At some pivots of a scissor lift, the pin runs on beside an arm through a space as wide as another arm. Something must fill that space, so that arm and pin can't wander.

- The pin is 8.92 mm in diameter.
- The space is 21.1 mm wide, and 21.4 mm at two of the pivots. At least 0.1 mm of play must remain.
- The neighbour on one side may be the end of a bronze bush, 11.04 mm outside, or its 18 mm flange. On the other it may be a 10 mm shoulder or a flat plate.
- It must go on by hand during assembly.
- Side thrust is at most 20 N; there is no load across the pin.
- Indoors, damp.
- Needed: 2,000 a year.

With only 20 N along it, this is a spacer, and its length is the one size that matters. At 21 mm it leaves 0.1 mm in the 21.1 mm space, so the arm is located but not pinched.

The bore is 9.1 mm, 0.18 mm over the pin, and slides on by hand. The outside is 12 mm, which covers the whole end of an 11.04 mm bush and leaves a wall of 1.45 mm. Even against the 10 mm shoulder the pressure is only about 1.5 MPa.

I turn it from 6061 bar, which is light, quick to cut and needs no coating indoors. One outer edge has a 0.4 mm chamfer.

The model, in FreeCAD:

```python
"""Pivot sleeve."""

import FreeCAD as App
import Part
from FreeCAD import Vector

ARM_THICK = 20
BUSH_LIP = 0.5
BUSH_L = ARM_THICK + 2 * BUSH_LIP
END_PLAY = 0.1
LEAD_IN = 0.4
LAYER = BUSH_L + END_PLAY  # one layer of arms
SLEEVE_D = 12
PIVOT_SLEEVE_BORE = 9.1
PIVOT_SLEEVE_L = LAYER - END_PLAY
length = PIVOT_SLEEVE_L
bore = PIVOT_SLEEVE_BORE

part = Part.makeCylinder(SLEEVE_D / 2, length)
top_edges = [e for e in part.Edges if e.CenterOfMass.z > length - 0.01]
part = part.makeChamfer(LEAD_IN, top_edges)
part = part.cut(Part.makeCylinder(bore / 2, length + 2, Vector(0, 0, -1)))

result = part
Part.show(result)
```
